- A scale on a robot's hand. It shows the fitter when the tool joint is close enough to zero for a gauge with 6 mm pins to go in.
- It lies on a raised pad on the hand's housing. The pad is part of a cylinder of radius 96 about the tool axis, 36 long along that axis and 54° round it.
- The joint turns about that axis, so the graduations must count degrees round it, to both sides of a middle mark.
- What turns is the tool flange. Its nearest rim is 156 across and begins 55 beyond the pad, past the joint's reducer.
- No load. Dust, splashes, grease and wiping with rags.
- The housing is painted cast iron that holds grease, so it shouldn't be drilled for this.
- 150 a year.

A strip that is bonded on needs no holes in the housing. I cut it from 1.5 mm sheet of 5052-H32, which rolls to a radius of 96 without cracking, so it lies close on the pad along its whole length.

The pad measures about 90 mm round its arc and 36 along the axis. A scale of 76 × 18 stays well inside that and still gives the adhesive 1,370 mm².

Five lines, 10 mm apart, stand for steps of about 6°. The middle one is zero, and the others tell the fitter which way to jog and how far, once a line to read them against is scribed on the tool flange. That line will lie over 60 mm beyond these and 20 mm nearer the axis, where a look from 10° to one side shifts it by over 3 mm, so the fitter carries the middle line across with a small square. They are engraved 0.3 deep, so they outlast wiping. The strip is painted red so that it is found quickly.

The part in FreeCAD (millimetres):

```python
"""Hand mark. The tool axis runs along y, at z = -96."""

import math
import FreeCAD as App
import Part
from FreeCAD import Vector

HAND_PAD = (96, 134, 176, 222, 54)  # under the scale: radius, x from and to, angle and span
MARK, MARK_TICKS, MARK_TICK = (76, 18, 1.5), [-20, -10, 0, 10, 20], (0.3, 10)


def zero_mark(radius):
    """A small scale, rolled to the housing that it is bonded to; its underside touches z = 0."""
    length, width, thickness = MARK
    span = math.degrees(length / (radius + thickness / 2))
    centre, axis = Vector(0, 0, -radius), Vector(0, 1, 0)

    profile = Part.Face(Part.makePolygon([
        Vector(0, -width / 2, 0),
        Vector(0, width / 2, 0),
        Vector(0, width / 2, thickness),
        Vector(0, -width / 2, thickness),
        Vector(0, -width / 2, 0),
    ]))
    profile.rotate(centre, axis, -span / 2)
    mark = profile.revolve(centre, axis, span)

    tick_x, tick_y = MARK_TICK
    for x in MARK_TICKS:
        tick = Part.makeBox(tick_x, tick_y, 0.6, Vector(-tick_x / 2, -tick_y / 2, thickness - 0.3))
        tick.rotate(centre, axis, x * span / length)
        mark = mark.cut(tick)
    return mark


result = zero_mark(HAND_PAD[0])
Part.show(result)
```
